Protection is needed for the threaded tip of an air cylinder's rod between factory and machine.

- The tip is M8 x 1.25 with a 0.8 mm chamfer. A lock nut, shipped on the same thread, leaves the first 14.7 mm free.
- The cylinder's box leaves 10 mm in front of the tip and plenty of room round it.
- Knocks against other cylinders must not bruise the thread.
- It goes on with a push, without turning, and holds by itself. The user pulls it off by hand before fitting the load.
- No residue may stay on the thread.
- 20,000 a year, used once.

Pushing over a thread without turning calls for something that stretches, so the cap is a soft TPE moulding. Its bore is 7.5 mm, 0.5 mm tight on the M8 thread, and that grip alone holds it. No glue is left behind.

The wall is 1 mm, which makes the outside 9.5 mm. The cap is 15.5 mm long and covers 13.2 mm of the rod, so its mouth stops 1.5 mm short of the lock nut. The closed end is a short blunt cone with rounded edges, about 2.3 mm beyond the rod's tip, and it takes the end-on knocks.

Inside and outside have no undercuts. The mould parts at the mouth, and the soft cap is stripped off its core.

The part in FreeCAD (millimetres):

```python
"""Thread cap. Mouth on z = 0."""

import math

import FreeCAD as App
import Part
from FreeCAD import Vector

CAP_D = 9.5
CAP_L = 13.5  # mouth to shoulder
CAP_CONE_L = 2
CAP_TIP_D = 2
CAP_BLEND_R = 2
CAP_WALL = 1  # leaves the soft bore 0.5 tight on the thread


def blend(before, corner, after, radius):
    """The arc that rounds a corner between its two neighbours."""
    u = (before - corner).normalize()
    v = (after - corner).normalize()
    half = u.getAngle(v) / 2
    reach = radius / math.tan(half)
    middle = (u + v).normalize() * (radius / math.sin(half) - radius)
    return Part.Arc(corner + u * reach, corner + middle, corner + v * reach)


def cap_section(inset):
    """The cap's outline, or what lies inset within it."""
    r, tip = CAP_D / 2 - inset, CAP_L + CAP_CONE_L - inset
    origin = Vector(0, 0, 0)
    mouth = Vector(r, 0, 0)
    shoulder = Vector(r, 0, CAP_L - inset / 2)
    tip_edge = Vector(CAP_TIP_D / 2 - inset / 2, 0, tip)
    top = Vector(0, 0, tip)

    lower = blend(mouth, shoulder, tip_edge, CAP_BLEND_R - inset)
    upper = blend(shoulder, tip_edge, top, CAP_BLEND_R - inset)
    outline = [
        Part.LineSegment(origin, mouth),
        Part.LineSegment(mouth, lower.StartPoint),
        lower,
        Part.LineSegment(lower.EndPoint, upper.StartPoint),
        upper,
        Part.LineSegment(upper.EndPoint, top),
        Part.LineSegment(top, origin),
    ]
    return Part.Face(Part.Wire([c.toShape() for c in outline]))


cap = cap_section(0).revolve(Vector(0, 0, 0), Vector(0, 0, 1), 360)
bore = cap_section(CAP_WALL).revolve(Vector(0, 0, 0), Vector(0, 0, 1), 360)

result = cap.cut(bore)
Part.show(result)
```
